A cabinet's end has a hand-opened door, pivoted on its left as seen from outside. The cabinet is extracted, and its air comes in through this door.

- Opening: sill top at a height of 110 mm, head bar's underside at 2110 mm; 645 mm of width for the leaf.
- Pivots: 6 mm pins above and below, 9 mm in from the leaf's left edge and 9 mm behind its face. A 3 mm washer lies under the leaf.
- The posts' front faces are 22 mm behind the door's face. The closed door rests on the right one, and it must swing past 180°.
- A bought handle snaps into an opening of 22 x 116 mm, with its middle at 1064 mm and 43 mm from the right edge.
- Air: at least 0.035 m² free, between 200 and 400 mm high, with no way in for a finger.
- An earth strap is bolted on near the pivot.
- 40 a year.

I fold the door as a pan from 1.5 mm DC01: laser-cut, bent, drilled in its flanges after bending, and powder coated with the earth point masked. It weighs about 16 kg. At 1994 mm high it leaves 3 mm at top and bottom.

The flanges differ in depth. The right one is 22 mm and lands on the post. The left one is 18 mm: its corner then turns on a radius of 12.7 mm about the pivot, and the post's face is 13 mm away. At 22 mm deep it would strike.

Top and bottom flanges carry 6.3 mm holes for the pivots. A 5 mm hole in the bottom one, 100 mm from the pivot, takes the earth stud.

Thirty-nine slots, 7 x 148 mm, give 0.040 m² between heights of 211 and 359 mm, and are too narrow for a finger.

CAD program (build123d, mm):

```python
"""End door left."""

import math
from functools import cache
from build123d import *

SHEET, BEND_R = 1.5, 2.5  # panels; the least inside radius of a bend
RELIEF = BEND_R + SHEET + 0.5  # cut away where two bends meet
SKIN = 22  # from a panel's face to the frame
SEAM = 6  # between two leaves
CAB_OUT = 1930
END_SEAM = 1272
END_EDGE = CAB_OUT - 10
END_DOOR_W = END_EDGE - END_SEAM - SEAM / 2
SILL_TOP = 110
HEAD_Z = 2110
DOOR_DEEP, DOOR_GAP, PIVOT_IN = 18, 3, 9
LATCH_Z = 1064
LATCH_IN = 46
LATCH_CUT = (22, 116)
VENT_Z, VENT_H, VENT_SLOT, VENT_PITCH, VENT_MARGIN, VENT_WIDEST = 285, 148, 7, 14, 40, 546
EARTH_STUD = 5
STRAP_AT = 100
DOOR_TIES = (1800, 1600, 1400, 1200, 1000)
DOOR_TIE_HOLE = (4.2, 7.5)
ADD = Mode.ADD
CUT = Mode.SUBTRACT
ACROSS = {"X": Plane.YZ, "Y": Plane.XZ, "Z": Plane.XY}  # sketches are drawn in (y, z), (x, z) and (x, y)


def push(sketch, start, end, axis="Z", mode=ADD):
    """Extrudes a flat sketch from start to end along an axis."""
    sense = -1 if axis == "Y" else 1
    plane = ACROSS[axis].offset(sense * start)
    extrude([plane * face for face in sketch.faces()], amount=sense * (end - start), dir=plane.z_dir, mode=mode)


def block(x0, x1, y0, y1, z0, z1, mode=ADD):
    with Locations(((x0 + x1) / 2, (y0 + y1) / 2, (z0 + z1) / 2)):
        Box(abs(x1 - x0), abs(y1 - y0), abs(z1 - z0), mode=mode)


def boss(d, start, end, at=((0, 0),), axis="Z", mode=ADD):
    with BuildSketch(mode=Mode.PRIVATE) as circles:
        with Locations(*at):
            Circle(d / 2)
    push(circles.sketch, start, end, axis, mode)


def bore(d, start, end, at=((0, 0),), axis="Z"):
    if at:
        boss(d, start, end, at, axis, CUT)


def pad(w, h, r, start, end, at=((0, 0),), axis="Z", mode=ADD):
    with BuildSketch(mode=Mode.PRIVATE) as outlines:
        with Locations(*at):
            RectangleRounded(w, h, r) if r else Rectangle(w, h)
    push(outlines.sketch, start, end, axis, mode)


def pocket(w, h, r, start, end, at=((0, 0),), axis="Z"):
    if at:
        pad(w, h, r, start, end, at, axis, CUT)


def folded(outside, start, end, axis, t=SHEET):
    """Bent sheet. Its section lies to the left of the line 'outside'."""
    corners, radius = [Vector(*p) for p in outside], max(t, BEND_R)
    ways = [(b - a).normalized() for a, b in zip(corners, corners[1:])]
    lefts = [Vector(-w.Y, w.X) for w in ways]
    edges, ends = [], []
    for depth in (0, t):
        here = first = corners[0] + lefts[0] * depth
        for k, corner in enumerate(corners[1:-1]):
            turn = math.atan2(ways[k].cross(ways[k + 1]).Z, ways[k].dot(ways[k + 1]))
            reach = radius + t if turn > 0 else -radius
            centre = corner - ways[k] * (reach * math.tan(turn / 2)) + lefts[k] * reach
            arc = [centre + n * (depth - reach) for n in (lefts[k], (lefts[k] + lefts[k + 1]).normalized(), lefts[k + 1])]
            edges += [Edge.make_line(here, arc[0]), Edge.make_three_point_arc(*arc)]
            here = arc[2]
        last = corners[-1] + lefts[-1] * depth
        edges.append(Edge.make_line(here, last))
        ends.append((first, last))
    edges += [Edge.make_line(a, b) for a, b in zip(*ends)]
    push(Face(Wire.combine(edges)[0]), start, end, axis)


def pan(w, z0, z1, left=SKIN, right=SKIN, bottom=SKIN, top=SKIN):
    """A panel, w wide about x = 0 and from z0 to z1 along y, its face on z = 0 and four flanges folded back."""
    folded([(w / 2, -right), (w / 2, 0), (-w / 2, 0), (-w / 2, -left)], z0 + RELIEF, z1 - RELIEF, "Y")
    folded([(z1, -top), (z1, 0), (z0, 0), (z0, -bottom)], RELIEF - w / 2, w / 2 - RELIEF, "X")
    for z, deep in ((z0, bottom), (z1 - SHEET, top)):  # behind their bends these flanges lap the corners, and carry the pivots and the earth stud
        block(-w / 2, w / 2, z, z + SHEET, -deep, -RELIEF)


def air_inlet(w):
    count = int(min(w - 2 * VENT_MARGIN, VENT_WIDEST) // VENT_PITCH)
    pocket(VENT_SLOT, VENT_H, 0, -SHEET, 0, [((k - (count - 1) / 2) * VENT_PITCH, VENT_Z) for k in range(count)])


def latch_x(w):
    return w / 2 + SEAM / 2 - LATCH_IN


def door(w, holes=()):
    """A door that is pivoted on its left; its right flange shuts on the post."""
    with BuildPart() as leaf:
        pan(w, SILL_TOP + DOOR_GAP, HEAD_Z - DOOR_GAP, DOOR_DEEP, SKIN, DOOR_DEEP, DOOR_DEEP)
        air_inlet(w)
        pocket(*LATCH_CUT, 0, -SHEET, 0, [(latch_x(w), LATCH_Z)])
        bore(6.3, SILL_TOP, HEAD_Z, [(PIVOT_IN - w / 2, -PIVOT_IN)], "Y")
        bore(EARTH_STUD, SILL_TOP, SILL_TOP + SKIN, [(PIVOT_IN + STRAP_AT - w / 2, -PIVOT_IN)], "Y")  # a flush stud for the earth strap
        bore(DOOR_TIE_HOLE[0], -w / 2, SHEET - w / 2, [(z, -DOOR_TIE_HOLE[1]) for z in DOOR_TIES if holes], "X")
        for d, at in holes:
            bore(d, -SHEET, 0, [at])
    return leaf.part


@cache
def make_end_door_left():
    return door(END_DOOR_W)


result = make_end_door_left()
```
